- Closes the underside of a drone's motor pod and carries the 55 g speed controller inside it.
- Datum: the rotor's axis, x outward along the arm. The pod's recess is 1.5 mm deep. It is round at 41.5 mm radius, with straight flanks to a flat end at x -43.5, 50 mm wide there; its corners have a radius of 5.5 mm.
- M3 threads in the pod at (37, 0) and (-38, ±21.5).
- Controller: 56 by 34 mm, with two M3 threads at x ±22. Its phase socket and plug stand out at one side, from y -17.5 to -37.5 and x -14 to 6, 2 mm above this piece. It sheds about 10 W through a soft pad onto this piece, into the propeller's downwash.
- A cable clamp's M4 screw at (-33, 11.5).
- With the arm folded, the piece rests against a rubber foot.
- Rain must be able to run out.
- 400 a year.

This lid is also the controller's heat sink, so it's aluminium. A flat blank does the whole job: 1.5 mm sheet, laser-cut and anodised, which fills the recess flush and gives the rubber foot a smooth face to rest on.

The outline follows the recess with 0.2 mm of play all round. Three 3.4 mm holes take the screws to the pod, and two more hold the controller down on its pad. The outer screw's hole keeps 2.6 mm of metal to the rim. A 4.5 mm hole takes the cable clamp.

Four slots, 3 mm wide, lie in pairs on both sides, 24 and 30 mm from the centre line. The controller's body ends at 17 mm, so they stay open beside it, though at negative y they drain and breathe through the 2 mm gap under its phase socket and plug. They let water out and air through, and the metal under the pad stays whole to carry the heat.

The model, in OpenSCAD:

```openscad
// Pod cover.

$fn = 192;

M3_CLEAR = 3.4;
M4_CLEAR = 4.5;
POD_D = 86;
POD_NECK = [-45, 26];
POD_WALL = 1.5;
POD_CORNER = 5.5;
COVER_T = 1.5;
COVER_PLAY = 0.2;
COVER_SCREWS = [[37, 0], [-38, 21.5], [-38, -21.5]];
ESC_HOLES = 44;
GRIP_X = -33;
GRIP_REACH = 11.5;
GRIP_SCREW = [GRIP_X, GRIP_REACH];

POD_TANGENT = atan2(POD_NECK[1], POD_NECK[0]) - acos(POD_D / 2 / norm(POD_NECK));

module holes(places, d) {
    for (p = places)
        translate(p) circle(d = d);
}

module slot(length, width) {
    hull()
        for (side = [-1, 1])
            translate([side * (length - width) / 2, 0]) circle(d = width);
}

// The pod's outline, drawn in by a wall at the sides and by another at the front.
module pod_plan(inset, front) {
    r = POD_D / 2 - inset;
    x = POD_NECK[0] + front;
    half = (r - x * cos(POD_TANGENT)) / sin(POD_TANGENT);
    offset(r = POD_CORNER)
        offset(delta = -POD_CORNER)
            hull() {
                circle(r);
                polygon([[0, 0], [x, half], [x, -half]]);
            }
}

linear_extrude(COVER_T)
    difference() {
        pod_plan(POD_WALL + COVER_PLAY, POD_WALL + COVER_PLAY);
        holes([GRIP_SCREW], M4_CLEAR);
        holes(concat(COVER_SCREWS, [[ESC_HOLES / 2, 0], [-ESC_HOLES / 2, 0]]), M3_CLEAR);
        for (side = [-1, 1]) {
            translate([0, side * 48 / 2]) slot(22, 3);
            translate([0, side * 60 / 2]) slot(16, 3);
        }
    }
```
